This is the base of a ducted quadcopter of up to 150 g; 100,000 are needed a year. From a datum on the floor midway between the rotors (x left, y aft, z up), it carries four motors at x ±50, y ±37.5, seated at z 11.3, each with a 13.6 mm base, three M1.4 screws on a 6.6 mm circle and three wires to the middle; soft feet below them reach z 0. An upper shell joins at z 21.5, by a peg at each duct and six screws from below at (±17.8, ±58) and (±37, 0). A battery 24.6 wide, 14 high and 88 long, with its lower long edges rounded by 3 mm, slides in from the tail until its front is at y -18, with its underside at z 11. There it meets a fixed plug, 10 wide with a 1.2 mm ear on each side, centred at z 20.5; two latch arms on its sides, 30 across, catch inside the tail wall with 0.9 mm barbs. A circuit board has its underside at z 26.7, on soft grommets that rest at z 25.3 on (±10.3, -31) and (±15, 13.2). A camera turns on 5 mm trunnions at y -66, z 32.5. Its tilt servo, 17 × 8.2 × 16.2 along x, y and z, lies behind it under a screwed clamp, with its shaft at y -49.5, z 32.5. A pod under the floor, from y -54.8 to -20, holds a video board and has two skids of its own that end at z 2; it is held by the shell's front screws and two more at (±18.5, -17). Each rotor, 63 mm across, lifts 0.6 N; the craft must survive a 1 m drop.

One moulding holds motors, battery and camera in line with each other, so I make the frame in ABS by injection moulding, with 1 mm walls. Duct bands of 33.8 mm bore radius surround the rotors' wake. Each motor cup hangs on two round struts of 1.9 mm and one open channel, 3.4 mm wide inside, in which the wires lie out of the blades' way.

Two skids under the battery trough end at z 2. A round strut bent that far sees about 3 × 2,200 × 1.9 × 2 / 26² = 37 MPa, close to yield, so the skids must touch by then. The deeper channel would see more, and relies on the soft foot to take part of the travel.

The trough's lower edges follow the battery's rounding, so it enters one way up. Two tongues rise to form the lower halves of the camera's seats, with 0.1 mm of play all round. Where the mould halves shut at the tail, the face leans 4°.

The part in CadQuery (millimetres):

```python
"""Frame."""

import math
import cadquery as cq

WALL, DRAFT = 1.0, 1.0
SHUT_OFF = 4  # the lean of every step in a parting, where the mould's halves shut on each other
COVE = WALL / 2  # in the corners between walls
ROTOR_X, ROTOR_Y = 50, 37.5
ROTORS = {"front left": (1, -1), "front right": (-1, -1), "rear right": (-1, 1), "rear left": (1, 1)}
Z_FLOOR = 17
Z_SEAM = 21.5
BORE_R = 33.8
PEG_R, PEG_AT, PEG_D = 36.3, 3, 1.6  # pegs that locate each bell mouth on its duct band
HALF_W = 16.3
NOSE_Y = -79
TAIL_Y = 62.5
NECK_Y = 61.5
SEAM_RAMP = [(-63, Z_SEAM), (-73, 27)]  # the seam climbs to the nose's foremost line
CHAMFER_X = 13
CHIN = [(-79.3, 31, 3), (-79, 27, 3), (-77.8, 23.4, 2.8), (-74, 20.8, 2.4), (-68, 19.2, 2), (-62, 18.4, 1.6), (-56, 18.2, 1.5)]
BAY_HALF, BAY_Y, BAY_R = 9.8, -55, 2.4
TILT_Y, TILT_Z, TRUNNION_D, TRUNNION_PLAY = -66, 32.5, 5, 0.1
SHELL_SCREWS = [(17.8, -58), (37, 0), (17.8, 58)]
BELLY_SCREW = (18.5, -17)
BOSS_D, PILOT_D, CLEAR_D = 3.8, 1.35, 1.9  # for 1.7 thread-forming screws
CUP_R, CUP_BORE_R, Z_CUP_FOOT, Z_CUP_FLOOR, Z_MOTOR, Z_CUP_TOP = 8.75, 7.6, 8.5, 10.1, 11.3, 12.8
STRUT = [(8, 10.6), (34.3, 18)]  # radius and height of a strut's two ends
STRUT_AT, CHANNEL_AT, STRUT_D, CHANNEL_W = (0, 120), -120, 1.9, 3.4
WIRE_BRIDGE = (27, 29.4)  # keeps the wires in their channel, under the blades
MOTOR_PCD = 6.6
BOARD_POSTS = [(10.3, -31), (15, 13.2)]  # the board's first mode, 500 Hz, lies between rotor speed and blade passing
Z_BOARD_POST = 25.3
BOARD_T = 1.0
MODULE = 0.5
PINION_TEETH = 34
GEAR_TEETH = 32
SERVO = (16.2, 8.2, 17)
SERVO_X = 10.8
SERVO_Y = TILT_Y + MODULE * (PINION_TEETH + GEAR_TEETH) / 2
CLAMP_X = 5
CLAMP_Y = -43
Z_CLAMP = TILT_Z + SERVO[1] / 2
PACK_HALF = 12.3
PACK_FRONT = -18
Z_PACK = 11
PACK_PLAY = 0.2
PACK_KEY_R = 3
LATCH_X = 15
LATCH_H = 5.7
DOOR_HALF = LATCH_X + 0.2
Z_SKID = 2
TAIL_SKID = (5, 28, 46)
PLUG_HALF, PLUG_L, PLUG_EAR, PLUG_Y, PLUG_CHEEK_H = 5, 5.3, 1.2, PACK_FRONT - 0.3, 3
Z_PACK_BOARD = Z_PACK + 6.5
Z_PACK_SEAM = Z_PACK_BOARD + BOARD_T


def lean(height, draft=DRAFT):
    return abs(height) * math.tan(math.radians(draft))


def both(points):
    """Each point and its mirror image across the centre line."""
    return [(s * x, y) for x, y in points for s in (1, -1)]


def slab(x0, x1, y0, y1, z0, z1, r=0, draft=DRAFT):
    """A block that has its size at z0 and narrows toward z1."""
    def section(d):
        sketch = cq.Sketch().rect(x1 - x0 - 2 * d, y1 - y0 - 2 * d)
        return sketch.vertices().fillet(r - d) if r else sketch

    if draft:
        top = section(lean(z1 - z0, draft)).moved(cq.Location(cq.Vector(0, 0, z1 - z0)))
        body = cq.Workplane().placeSketch(section(0), top).loft(ruled=True)
    else:
        body = cq.Workplane().placeSketch(section(0)).extrude(z1 - z0)
    return body.translate(((x0 + x1) / 2, (y0 + y1) / 2, z0))


def post(x, y, z0, z1, d, draft=DRAFT):
    """A boss or core pin that has its diameter at z0 and narrows toward z1."""
    if not draft:
        return cq.Workplane(origin=(x, y, z0)).circle(d / 2).extrude(z1 - z0)
    (low, r0), (high, r1) = sorted([(z0, d / 2), (z1, d / 2 - lean(z1 - z0, draft))])
    return cq.Workplane(obj=cq.Solid.makeCone(r0, r1, high - low, cq.Vector(x, y, low), cq.Vector(0, 0, 1)))


def rod(start, end, d):
    way = cq.Vector(*end) - cq.Vector(*start)
    return cq.Workplane(obj=cq.Solid.makeCylinder(d / 2, way.Length, cq.Vector(*start), way))


def turned(points):
    return cq.Workplane("XZ").polyline(points).close().revolve()


def across(points, x0, x1):
    """A side profile (y, z) drawn out from x0 to x1."""
    return cq.Workplane("YZ", origin=(x0, 0, 0)).polyline(points).close().extrude(x1 - x0)


def inset(points, depths):
    """A clockwise profile with each point moved inward."""
    out = []
    for k, (p, d) in enumerate(zip(points, depths)):
        a, b, c = (cq.Vector(*q[:2]) for q in (points[max(k - 1, 0)], p, points[min(k + 1, len(points) - 1)]))
        way = sum((v.normalized() for v in (b - a, c - b) if v.Length), cq.Vector()).normalized()
        out.append((p[0] + way.y * d, p[1] - way.x * d))
    return out


def in_ducts(body, angle=0):
    """A copy in each duct, its x pointing from the rotor's axis; the angle runs from outboard toward the nearer end of the aircraft."""
    c, s = math.cos(math.radians(angle)), math.sin(math.radians(angle))
    places = [cq.Location(cq.Vector(sx * ROTOR_X, sy * ROTOR_Y, 0), cq.Vector(0, 0, 1), math.degrees(math.atan2(sy * s, sx * c)))
              for sx, sy in ROTORS.values()]
    return cq.Workplane().newObject([body.val().moved(place) for place in places])


def chamfered(rows, t):
    """A side profile lofted across the fuselage, with a chamfer down each side; t mm under the skin."""
    run = [0]
    for a, b in zip(rows, rows[1:]):
        run.append(run[-1] + math.dist(a[:2], b[:2]))

    def wire(x, depths):
        points = inset(rows, [-d for d in depths])
        return (
            cq.Workplane("YZ", origin=(x, 0, 0))
            .spline(points, parameters=run)
            .lineTo(points[-1][0], points[0][1] + 1)
            .close()
            .val()
        )

    flat, side = CHAMFER_X - 0.6 * t, HALF_W + 0.3 - 1.15 * t
    top, low = [t] * len(rows), [max(r[2] + 0.3 * t, 1.1 * t) for r in rows]
    return cq.Workplane(obj=cq.Solid.makeLoft([wire(-side, low), wire(-flat, top), wire(flat, top), wire(side, low)], True))


def bay(t, z0, z1, draft=0.7):
    """The opening between the cheeks."""
    return slab(-BAY_HALF - t, BAY_HALF + t, -95, BAY_Y + t, z0, z1, BAY_R + t, -draft)


def below_seam(reach=150):
    half = HALF_W + 6
    nose = across([(SEAM_RAMP[0][0], 0), *SEAM_RAMP, (-reach, SEAM_RAMP[-1][1]), (-reach, 0)], -half, half)
    nose = nose.intersect(slab(-half, half, -reach, 0, 0, 30, draft=SHUT_OFF))
    return slab(-reach, reach, -reach, reach, -60, Z_SEAM, draft=0).union(nose)


def pack_way(t=0.0, y1=TAIL_Y + 9):
    """The trough in which the battery slides; t mm outside it."""
    half, low, high = PACK_HALF + PACK_PLAY + t, Z_PACK - 0.1 - t, Z_FLOOR + 0.5 if t else Z_SEAM + 1
    return (
        slab(-half, half, PACK_FRONT - 0.2 - t, y1, low, high, draft=-DRAFT)
        .edges("|Y and <Z").fillet(PACK_KEY_R + t)
        .faces("<Y").edges("not >Z").fillet(COVE + t)
    )


def latch_doorway():
    """The opening in the tail for the pack's two latch arms, whose barbs catch behind its jambs."""
    return slab(-DOOR_HALF - 0.05, DOOR_HALF + 0.05, NECK_Y - 2 * WALL, TAIL_Y + 3, Z_SEAM, Z_PACK_SEAM + LATCH_H + 0.3).union(
        slab(-DOOR_HALF, DOOR_HALF, NECK_Y - 2 * WALL, TAIL_Y + 3, Z_FLOOR + WALL, Z_SEAM, draft=-DRAFT))


def behind_tail():
    """The frame's tail leans under, so that the mould shuts in its face across the trough and the doorway."""
    return across([(TAIL_Y, Z_SEAM), (TAIL_Y + 9, Z_SEAM), (TAIL_Y + 9, 0), (TAIL_Y - lean(Z_SEAM, SHUT_OFF), 0)], -HALF_W - 1, HALF_W + 1)


def skids(x, y0, y1, top):
    """Two runners under the fuselage, which take a hard landing once feet and struts have given way by Z_SKID."""
    half = WALL / 2 + 0.1
    side = across([(y0 - 4, top + 1), (y0 + 1, Z_SKID), (y1 - 1, Z_SKID), (y1 + 4, top + 1)], -x - 1, x + 1)
    left, right = (slab(s * x - half, s * x + half, y0 - 5, y1 + 5, top + 0.3, Z_SKID, draft=0.7) for s in (1, -1))
    return left.union(right).intersect(side)


def trunnion_notch(x, play=TRUNNION_PLAY):
    r = TRUNNION_D / 2 + play
    foot = r + lean(TILT_Z - 18, SHUT_OFF)
    return (
        cq.Workplane("YZ", origin=(-x, 0, 0))
        .moveTo(TILT_Y - foot, 18)
        .lineTo(TILT_Y - r, TILT_Z)
        .threePointArc((TILT_Y, TILT_Z + r), (TILT_Y + r, TILT_Z))
        .lineTo(TILT_Y + foot, 18)
        .close()
        .extrude(2 * x)
    )


def creases(solid, *bodies):
    """The solid's edges along which the skins of these bodies meet."""
    skins = [body.val().Shells()[0] for body in bodies]

    def on_skins(edge):
        middle = cq.Vertex.makeVertex(*edge.positionAt(0.5).toTuple())
        return all(skin.distance(middle) < 0.01 for skin in skins)

    return solid.edges().filter(on_skins)


def hull(t=0.0):
    """The fuselage below the seam, with the tray between the ducts."""
    tray = slab(-ROTOR_X + t, ROTOR_X - t, -NECK_Y + t, NECK_Y - t, Z_SEAM + t, Z_FLOOR + t)
    tail = slab(-HALF_W + 0.2 + t, HALF_W - 0.2 - t, 50, TAIL_Y - t, Z_SEAM + t, Z_FLOOR + t)
    chin = chamfered(CHIN, t).intersect(slab(-HALF_W + 0.1 + t, HALF_W - 0.1 - t, NOSE_Y - 2, -57, 29, 15, draft=0.7))
    return tray.union(tail).union(chin)


def strut_z(r):
    (r0, z0), (r1, z1) = STRUT
    return z0 + (z1 - z0) * (r - r0) / (r1 - r0)


def channel(half, low, high, r0, r1):
    return (
        cq.Workplane("XZ", origin=(0, half, 0))
        .polyline([(r0, strut_z(r0) + low), (r1, strut_z(r1) + low), (r1, strut_z(r1) + high), (r0, strut_z(r0) + high)])
        .close()
        .extrude(2 * half)
    )


FLOOR_SLOTS = [(-13.6, -7.9, -45.5, -36.5), (7.9, 13.6, -45, -37), (-6, 6, -38.5, -29)]  # over the video board's two sockets, and for its cooling air


def make_frame():
    """Tray, chin, duct bands, struts and motor cups in one moulding."""
    band_r, floor, bay_wall = BORE_R + WALL, Z_FLOOR + WALL, bay(WALL, 30, 14, -0.7)
    room = hull(WALL).cut(in_ducts(post(0, 0, Z_SEAM + 2, 15, 2 * band_r - 0.1, -DRAFT))).cut(bay_wall)
    room = room.edges("<Z").fillet(COVE)
    room = creases(room, bay_wall, chamfered(CHIN, WALL)).fillet(COVE)
    bore = turned([(0, 14), (BORE_R, 14), (BORE_R, Z_FLOOR), (BORE_R - 0.1, STRUT[1][1]), (BORE_R, Z_SEAM), (BORE_R, 23), (0, 23)])
    cup = turned([(0, Z_CUP_FLOOR), (CUP_R - 1.4, Z_CUP_FLOOR), (CUP_R - 1.3, Z_CUP_FOOT), (CUP_R - 0.3, Z_CUP_FOOT), (CUP_R, Z_CUP_FLOOR + 0.6),
                  (CUP_R - 0.1, Z_CUP_TOP), (CUP_BORE_R, Z_CUP_TOP), (CUP_BORE_R - 0.1, Z_MOTOR), (0, Z_MOTOR)])
    seat, servo_end, servo_foot, servo_half = TRUNNION_D / 2 + TRUNNION_PLAY, SERVO_X - SERVO[2], Z_CLAMP - SERVO[0], SERVO[1] / 2 + 0.03

    frame = (
        hull()
        .union(in_ducts(post(0, 0, Z_SEAM, Z_FLOOR, 2 * band_r)))
        .intersect(below_seam())
        .cut(in_ducts(bore))
        .cut(bay(0.05, 30, 14))
        .cut(room)
    )

    # battery trough with its skids and doorway, and the seat of the battery plug
    frame = frame.union(pack_way(WALL, TAIL_Y - 0.2))
    frame = frame.edges(cq.selectors.BoxSelector(
        (-PACK_HALF - 2 * WALL, PACK_FRONT - 2 * WALL, Z_FLOOR - 0.01),
        (PACK_HALF + 2 * WALL, NECK_Y, Z_FLOOR + 0.01))).fillet(COVE)
    skid_x, skid_y0, skid_y1 = TAIL_SKID
    skid_top = Z_PACK - 0.1 - WALL
    frame = frame.union(skids(*TAIL_SKID, skid_top))
    frame = frame.edges(cq.selectors.BoxSelector(
        (-skid_x - 1, skid_y0 - 4, skid_top - 0.01),
        (skid_x + 1, skid_y1 + 4, skid_top + 0.01))).fillet(COVE)
    frame = frame.cut(pack_way()).cut(latch_doorway()).cut(behind_tail())

    # the plug's ears stand between a wall, which takes the pack's push, and two cheeks, which take its pull
    ear_x, plug_back = PLUG_HALF + PLUG_EAR, PLUG_Y - PLUG_L
    frame = frame.union(slab(-ear_x, ear_x, plug_back - 1.2, plug_back - 0.03, floor - 0.2, floor + 1.4, draft=0))
    for s in (1, -1):
        x0, x1 = sorted((s * (PLUG_HALF + 0.03), s * ear_x))
        frame = frame.union(slab(x0, x1, plug_back + PLUG_EAR + 0.05, PLUG_Y - 0.5, floor - 0.2, floor + PLUG_CHEEK_H, draft=0.5))

    # motor cups on two round struts and a wire channel
    frame = frame.union(in_ducts(cup))
    for angle in STRUT_AT:
        frame = frame.union(in_ducts(rod((STRUT[0][0] + 0.1, 0, STRUT[0][1]), (STRUT[1][0], 0, STRUT[1][1]), STRUT_D), angle))
    wire_way = channel(CHANNEL_W / 2, 0.5, 9, CUP_BORE_R - 0.6, band_r + 0.8).intersect(post(0, 0, Z_MOTOR + 0.05, 30, 90, 0))
    motor_holes = (
        cq.Workplane(origin=(0, 0, Z_MOTOR - 3))
        .circle(1.7).extrude(6)
        .polarArray(MOTOR_PCD / 2, 60, 360, 3).circle(0.8).extrude(6)
    )
    frame = (
        frame
        .union(in_ducts(channel(CHANNEL_W / 2 + WALL, -0.6, 2.1, CUP_BORE_R, BORE_R + 0.6), CHANNEL_AT))
        .cut(in_ducts(wire_way, CHANNEL_AT))
        .union(in_ducts(channel(CHANNEL_W / 2 + WALL, 1.9, 2.9, *WIRE_BRIDGE), CHANNEL_AT))
        .cut(in_ducts(channel(CHANNEL_W / 2, -1, 1, WIRE_BRIDGE[0] - 0.3, WIRE_BRIDGE[1] + 0.3), CHANNEL_AT))
        .cut(in_ducts(motor_holes, CHANNEL_AT))
        .union(in_ducts(post(PEG_R, 0, Z_SEAM, Z_SEAM - 2.8, 3.8), PEG_AT))
        .cut(in_ducts(post(PEG_R, 0, Z_SEAM, Z_SEAM - 3, PEG_D + 0.2, 0), PEG_AT))
    )

    # tongues that carry the camera's trunnions
    cheeks = chamfered(CHIN, WALL / 2).union(slab(-20, 20, -70, -60, 25, 40, draft=0))
    for s in (1, -1):
        x0, x1 = sorted((s * (BAY_HALF + 0.15), s * (BAY_HALF + 1.45)))
        tongue = slab(x0, x1, TILT_Y - 2 * seat, TILT_Y + 2 * seat, 18.5, TILT_Z - 1, draft=0.6)
        frame = frame.union(tongue.intersect(trunnion_notch(BAY_HALF + 2, 0)).intersect(cheeks))
    frame = frame.cut(rod((-12, TILT_Y, TILT_Z), (12, TILT_Y, TILT_Z), 2 * seat))

    # cradle and end stops of the tilt servo
    for x0, top in ((servo_end - 1.3, servo_foot + 7), (SERVO_X + 0.05, servo_foot + 2.4)):
        frame = frame.union(slab(x0, x0 + 1.25, SERVO_Y - 2.5, SERVO_Y + 2.5, floor - 0.2, top, draft=0.6))
    for x in (CLAMP_X, -CLAMP_X):
        frame = (
            frame
            .union(slab(x - 0.65, x + 0.65, SERVO_Y + servo_half, CLAMP_Y, floor - 0.2, TILT_Z + 1, draft=0.6))
            .union(slab(x - 0.55, x + 0.55, BAY_Y + 0.8, CLAMP_Y, floor - 0.2, Z_SEAM - 0.2, draft=0.6))
            .union(post(x, CLAMP_Y, Z_CLAMP, floor - 0.2, BOSS_D + 0.1, -0.7))
            .cut(post(x, CLAMP_Y, Z_CLAMP, Z_CLAMP - 6, PILOT_D + 0.05, 0.5))
            .cut(post(x, CLAMP_Y, Z_FLOOR, Z_CLAMP - 7, 2.4, 0.7))
        )
    frame = frame.cut(slab(servo_end - 0.03, SERVO_X, SERVO_Y - servo_half, SERVO_Y + servo_half, servo_foot, Z_SEAM, draft=0))

    # bosses, screw holes and cable ways
    for (x, y), top in [(p, Z_BOARD_POST) for p in both(BOARD_POSTS)] + [(p, Z_SEAM) for p in both([BELLY_SCREW])]:
        frame = frame.union(post(x, y, top, floor - 0.2, BOSS_D, -DRAFT))
        frame = frame.cut(post(x, y, top, Z_FLOOR, PILOT_D + 0.08, 0.5))
    frame = frame.cut(cq.Workplane(origin=(0, 0, Z_FLOOR)).pushPoints(both(SHELL_SCREWS)).circle(CLEAR_D / 2).extrude(WALL))
    for slot in FLOOR_SLOTS:
        frame = frame.cut(slab(*slot, Z_FLOOR, floor, 1, 0))
    return frame


result = make_frame()
```
